Two classical A-section V-belts from a motor pulley of 100 mm pitch diameter at 2,850 rpm must turn a saw spindle at 4,000 rpm through this pulley, with 600 N of belt pull and 20 N m in a stall. Measured outward from the shaft's shoulder, it sits on a 21.99 mm seat 19 mm long with a 6 mm wide key, round at its inner end, standing 2.5 mm proud from 0.5 to 18.5 mm, and is clamped by a 30 × 3 mm washer and an M16 nut, 24 mm across flats and 8 mm high, neither of which may project past the shaft's end at 31 mm. The mounting plane is 42 mm below the axis and must be cleared by 2 mm; the yearly need is 3,000.

The speed ratio sets the size: 100 × 2,850/4,000 = 71 mm pitch diameter. With A grooves of 34°, 12.7 mm wide at the rim, that makes 77 mm outside and leaves 3.5 mm over the mounting plane.

Cast iron wears well under belts and carries the key's pressure in a stall, 20,000/11/(15 × 2.5) = 48 MPa over the key's 15 mm straight length. The blank is sand cast. Grooves and bore are then turned in one chucking so that they run true together, and the keyway goes right through for broaching.

A recess 40 mm across and 11 mm deep takes washer, nut and a socket, so nothing projects. It leaves a hub 20 mm long, 1 mm more than the seat, so the washer clamps the hub. The two grooves are 15 mm apart, and their mean line, 15.5 mm from the shoulder, lies over the seat.

The model, in build123d:

```python
"""Pulley. The recessed face lies on x = 0."""

from build123d import *

KEY_W = 6
KEYWAY_DEPTH = 2.8
PULLEY_NUT_H = 8
WASHER_T = 3
PULLEY_D = 77
PULLEY_W = 31
VEE_W, VEE_DEPTH, VEE_ANGLE, VEE_PITCH = 12.7, 12, 34, 15  # ISO 4183, classical section A
RECESS_D, RECESS_DEPTH = 40, WASHER_T + PULLEY_NUT_H  # takes washer, nut and socket
PULLEY_BORE = 22
EDGE_BREAK = 0.3


def rod(d, x0, x1):
    """A cylinder on the axis between two places."""
    return Solid.make_cylinder(d / 2, abs(x1 - x0), Plane.YZ.offset(min(x0, x1)))


def rims(part, *places):
    """The round edges at each (diameter, x)."""
    return [edge for edge in part.edges().filter_by(GeomType.CIRCLE) for d, x in places
            if abs(2 * edge.radius - d) < 1e-3 and abs(edge.arc_center.X - x) < 1e-3]


with BuildPart() as pulley:
    add(rod(PULLEY_D, 0, PULLEY_W))
    with BuildSketch(), Locations((PULLEY_W / 2, (PULLEY_D - VEE_DEPTH) / 2)), GridLocations(VEE_PITCH, 0, 2, 1):
        Trapezoid(VEE_W, VEE_DEPTH, 90 - VEE_ANGLE / 2, rotation=180)
    revolve(axis=Axis.X, mode=Mode.SUBTRACT)
    add(rod(PULLEY_BORE, 0, PULLEY_W), mode=Mode.SUBTRACT)
    add(rod(RECESS_D, 0, RECESS_DEPTH), mode=Mode.SUBTRACT)
    chamfer(pulley.edges().filter_by(GeomType.CIRCLE).group_by(SortBy.RADIUS)[-1], EDGE_BREAK)
    chamfer(rims(pulley, (RECESS_D, 0), (PULLEY_BORE, RECESS_DEPTH), (PULLEY_BORE, PULLEY_W)), EDGE_BREAK)
    Box(PULLEY_W, PULLEY_BORE / 2 + KEYWAY_DEPTH, KEY_W, align=(Align.MIN, Align.MIN, Align.CENTER), mode=Mode.SUBTRACT)

result = pulley.part
```
